We need the bottom end of a hollow rudder post, the part its holding screws bite into.

All distances are ahead of the rudder's axis. The post is welded up from 6 mm aluminium skins. Inside it is 92 mm wide, from the back plate's face at 70 mm to the inside of a rounded nose at 324 mm; the flanks are parallel up to 145 mm and then curve in to the nose. The post's end stands flat on a heel plate 40 mm thick, which is welded to the gondola's 12 mm sole. Three M12 x 70 screws come up through that plate on the centreline, at 95, 185 and 275 mm.

The rudder pushes the heel sideways at its axis with up to 5 kN, in sea water. The screws come out whenever the gondola is taken off. Four boats a year, one piece each.

Screws that come out again need deep threads, and the skins are far too thin for that. So the post's end is filled by a solid block, welded to the skins and the back plate all round. Only the post's end can be reached for that, and it must stand flat. A square lower edge would leave no room for the weld, so the block has a 5 mm bevel there all round, and the weld is then dressed flush.

I mill it from 40 mm 6061-T6. An M12 x 70 screw leaves 30 mm above the heel plate, two and a half diameters of thread, which suits aluminium. The block is thicker than that, so the screws never bottom.

The outline follows the post's inside with 0.15 mm of gap, 254 mm long and just under 92 wide, so the block also holds the skins in shape while they are welded. The three threads go right through, which makes them easy to tap and rinse. They open into the closed post, so the screws are set with medium thread locker, which keeps the sea out of it. Friction under the screws carries the side push: 5 kN at a coefficient of 0.2 asks about 8 kN from each, little for an M12.

The push acts 185 mm behind the middle screw, though, and so also twists the heel by 925 Nm. If the screws took all of that, the aft one would have to hold 1.7 + 5.1 = 6.8 kN and clamp with 34 kN, close to the yield of a stainless M12. Most of the twist goes into the gondola's sole, which is much stiffer sideways than the post is in twist: 12 mm thick and about 235 wide at the middle screw, it bears all 925 Nm at under 9 MPa. The screws must be tightened to 20 kN each, not 8; they then hold the push and 420 Nm of the twist besides.

The model, in FreeCAD:

```python
"""Post foot. x runs aft from the boat's stem, with the rudder's axis at x = 12280; z = 0 is the heel plate's top."""

import FreeCAD as App
import Part
from FreeCAD import Vector

FIT = 0.15  # root gap of a weld, once the plate is trimmed and dogged down

ABOVE = Vector(0, 0, 1)

POST_NOSE = 11950
POST_TAIL = 12220
POST_HALF = 52
POST_HOLES, POST_WALL, POST_BACK, POST_END = (12005, 12095, 12185), 6, 10, 40


def post_section(grow=0, tail=POST_TAIL):
    nose = POST_NOSE - grow
    half = POST_HALF + grow
    top = nose + 0.2 * (POST_NOSE + 900 - nose)
    shoulder = top - 0.55 * (top - nose)

    # one smooth curve around the nose, from side to side
    poles = [
        Vector(top, half, 0),
        Vector(shoulder, half, 0),
        Vector(nose, 0.55 * half, 0),
        Vector(nose, -0.55 * half, 0),
        Vector(shoulder, -half, 0),
        Vector(top, -half, 0),
    ]
    fore = Part.BSplineCurve()
    fore.buildFromPolesMultsKnots(poles, [4, 2, 4], [0, 1, 2], False, 3)

    aft = Part.makePolygon([
        Vector(top, -half, 0),
        Vector(tail, -half, 0),
        Vector(tail, half, 0),
        Vector(top, half, 0),
    ])
    return Part.Face(Part.Wire([fore.toShape()] + aft.Edges))


foot = post_section(-POST_WALL - FIT, POST_TAIL - POST_BACK).extrude(ABOVE * POST_END)
foot = foot.makeChamfer(5, [e for e in foot.Edges if e.CenterOfMass.z < 0.01])  # room for the weld, which is dressed flush
foot = foot.cut([Part.makeCylinder(12 / 2, POST_END, Vector(x, 0, 0)) for x in POST_HOLES])

result = foot
Part.show(result)
```
